A gearmotor's torque arm presses on a steel shelf that stands out from a 15 mm housing wall. Two upright gussets, 8 mm thick, carry the shelf. They are stiff up and down but weak sideways, and the push is sideways. We need one piece between them that stops them leaning over.

Datum: the corner of wall and shelf underside, midway between the gussets.
- Gusset inner faces: 202 mm apart.
- Each gusset runs 600 down the wall and 400 out under the shelf. Its free edge goes from 25 out at the bottom to 400 out, 25 below the shelf.
- The push acts parallel to the wall, 320 out and 90 above the datum: 30 kN at rated torque and 46 kN at peak, in either direction.

Stay inside the gussets' outline. Indoors, glass dust. Twelve a year.

Two gussets alone would bend sideways like leaves. A plate across them, joined to wall, shelf and both gussets, turns the bracket into a closed box.

I use 8 mm S235, laser-cut and folded once, because it is welded to plates of the same kind. If this plate alone took the 46 kN peak, the shear would be 46,000 / (201.7 x 8) = 29 MPa.

It starts with a lip that lies flat on the wall from 600 to about 540 below the shelf. That gives a long weld on the wall instead of a bare edge. From there it rises at 33° to the wall, nearly parallel to the gussets' free edges, and meets the shelf about 345 out, beyond the line of the push.

The width is 201.7, so it slips between the gussets with 0.3 to spare. The inner bend radius is 24, three times the thickness.

The part in CadQuery (millimetres):

```python
"""Shelf brace.

x runs out from the wall and y up, both from the corner of wall and shelf underside.
z runs along the wall from one edge of the brace, so the brief's datum lies at z = BRACE_W / 2.
"""

import math
import cadquery as cq

FIT_UP = 0.3  # the brace is so much narrower than the gap between the gussets
SHELF_GUSSET = (400, 600, 8)
SHELF_GUSSET_Y = 105
BRACE_W, BRACE_T, BRACE_R, BRACE_KNEE, BRACE_SLOPE = 2 * SHELF_GUSSET_Y - SHELF_GUSSET[2] - FIT_UP, 8, 24, 530, 33

# half the sheet thickness, square to the sloping leg
HALF_X = BRACE_T / 2 * math.cos(math.radians(BRACE_SLOPE))
HALF_Y = BRACE_T / 2 * math.sin(math.radians(BRACE_SLOPE))

BRACE_RISE = BRACE_KNEE - HALF_Y
BRACE_END = (BRACE_T / 2 + BRACE_RISE * math.tan(math.radians(BRACE_SLOPE)), BRACE_RISE - BRACE_KNEE)

# sharp corners of the bend, before rounding
MITRE = BRACE_T / 2 * math.tan(math.radians(BRACE_SLOPE / 2))
OUTER_KNEE = (0, -BRACE_KNEE + MITRE)
INNER_KNEE = (BRACE_T, -BRACE_KNEE - MITRE)

brace = (
    cq.Workplane("XY")
    .polyline([
        (0, -SHELF_GUSSET[1]),
        OUTER_KNEE,
        (BRACE_END[0] - HALF_X, BRACE_END[1] + HALF_Y),
        (BRACE_END[0] + HALF_X, BRACE_END[1] - HALF_Y),
        INNER_KNEE,
        (BRACE_T, -SHELF_GUSSET[1]),
    ])
    .close()
    .extrude(BRACE_W)
    .edges("|Z").edges(cq.selectors.NearestToPointSelector((*INNER_KNEE, BRACE_W / 2)))
    .fillet(BRACE_R)
    .edges("|Z").edges(cq.selectors.NearestToPointSelector((*OUTER_KNEE, BRACE_W / 2)))
    .fillet(BRACE_R + BRACE_T)
)

result = brace
```
